A gear motor drives a robot's track axle through this pinion. All lengths are from the motor's mounting face.

The motor shaft is 12 mm across and 24 mm long, with a collar up to 3.5 mm and a 4 × 4 mm key from 6 to 22 mm. The mating gear has 62 teeth, module 1.5, 20°, at 69.75 mm centres, and its face runs from 14 to 24 mm. The ratio is 2:1. In the hull's wall sits a 20 × 27 × 4 mm ball bearing, from 30 to 34 mm, meant to relieve the gearhead. The housing leaves a 32 mm bore up to 12 mm, and 50.6 mm beyond it.

Expect 20 N m at peak, 84 rpm in both directions, and grease all round. Two go in each robot, 24 a year.

Half of 62 teeth gives 31, and 49.5 mm over the tips clears the housing by 0.55 mm all round. The teeth are 11.5 mm wide, so they overlap the gear by 1 mm on one side and 0.5 mm on the other, and small errors in assembly cost no contact.

The tooth force is 20 N m/(23.25 mm × cos 20°) = 915 N. It acts 19 mm from the motor's face, and the bearing sits at 32 mm. So the pinion carries on outward to a 20 mm journal, and the bearing takes about 19/32, or 59%, of the load, if the shaft can tilt a little in the gearhead.

C45 suits both teeth and key: the key presses with 2,960 N on 16 × 1.5 mm, about 123 MPa. The piece is turned, hobbed and broached. Its 22 mm hubs lie below the tooth roots, so the hob runs out freely. The keyway goes right through for the broach, which leaves 1.95 mm of wall in the journal, at the keyway's corners.

The part in CadQuery (millimetres):

```python
"""Pinion. Its outer end runs in a bearing in the hull's wall, which takes most of the tooth load off the gearhead.
z runs outward from the robot's middle; the motor's mounting face lies at z = 97."""

import math
import cadquery as cq

BEARINGS = {"6908": (40, 62, 12), "6807": (35, 47, 7), "6805": (25, 37, 7), "6804": (20, 32, 7), "6704": (20, 27, 4), "6002": (15, 32, 9), "7002": (15, 32, 9),
            "608": (8, 22, 7)}
HULL_W = 270
WALL_T = 8
WALL_OUT = HULL_W / 2
WALL_IN = WALL_OUT - WALL_T
SPUR_M = 1.5
PINION_TEETH = 31
SPUR_AT = 111
SPUR_W = 10
BACKLASH = 0.1
MOTOR_PILOT_H = 3
TRACK_SHAFT = (12, 24)
NOSE_AT = 97


def involute(pressure):
    return math.tan(pressure) - pressure


def polar(r, a):
    return r * math.cos(a), r * math.sin(a)


def teeth(m, count, start, width):
    """Involute teeth of 20 degrees, one of them on +x."""
    r, pressure = m * count / 2, math.radians(20)
    base, root, tip = r * math.cos(pressure), r - 1.25 * m, r + m
    half = lambda at: math.pi / 2 / count - BACKLASH / 2 / r + involute(pressure) - involute(math.acos(min(base / at, 1)))
    radii = [root + (tip - root) * k / 5 for k in range(6)]
    outline = cq.Workplane("XY", origin=(0, 0, start)).moveTo(*polar(root, -half(root)))
    for a in (2 * math.pi * k / count for k in range(count)):
        outline = (
            outline
            .spline([polar(at, a - half(at)) for at in radii[1:]], includeCurrent=True)
            .threePointArc(polar(tip, a), polar(tip, a + half(tip)))
            .spline([polar(at, a + half(at)) for at in radii[-2::-1]], includeCurrent=True)
            .threePointArc(polar(root, a + math.pi / count), polar(root, a + 2 * math.pi / count - half(root)))
        )
    return outline.close().extrude(width)


PINION_AT, PINION_W, PINION_HUB, PINION_KEY = SPUR_AT - 1, SPUR_W + 1.5, NOSE_AT + MOTOR_PILOT_H + 0.5, (4, 7.8)  # DIN 6885 4 x 4
JOURNAL_D, JOURNAL_SEAT, JOURNAL_L = BEARINGS["6704"]
PINION_END = WALL_IN + JOURNAL_L

keyway = (
    cq.Workplane("XY", origin=(0, 0, PINION_HUB))
    .box(*PINION_KEY, PINION_END - PINION_HUB, centered=(True, False, False))
)

result = (
    cq.Workplane("XY", origin=(0, 0, PINION_HUB))
    .circle(22 / 2).extrude(WALL_IN - PINION_HUB)
    .faces(">Z").workplane().circle(JOURNAL_D / 2).extrude(JOURNAL_L)
    .union(teeth(SPUR_M, PINION_TEETH, PINION_AT, PINION_W))
    .faces(">Z").workplane(origin=(0, 0, PINION_END)).hole(TRACK_SHAFT[0])
    .faces("<Z").edges().chamfer(0.5)
    .faces(">Z").edges().chamfer(0.3)
    .cut(keyway)
)
```
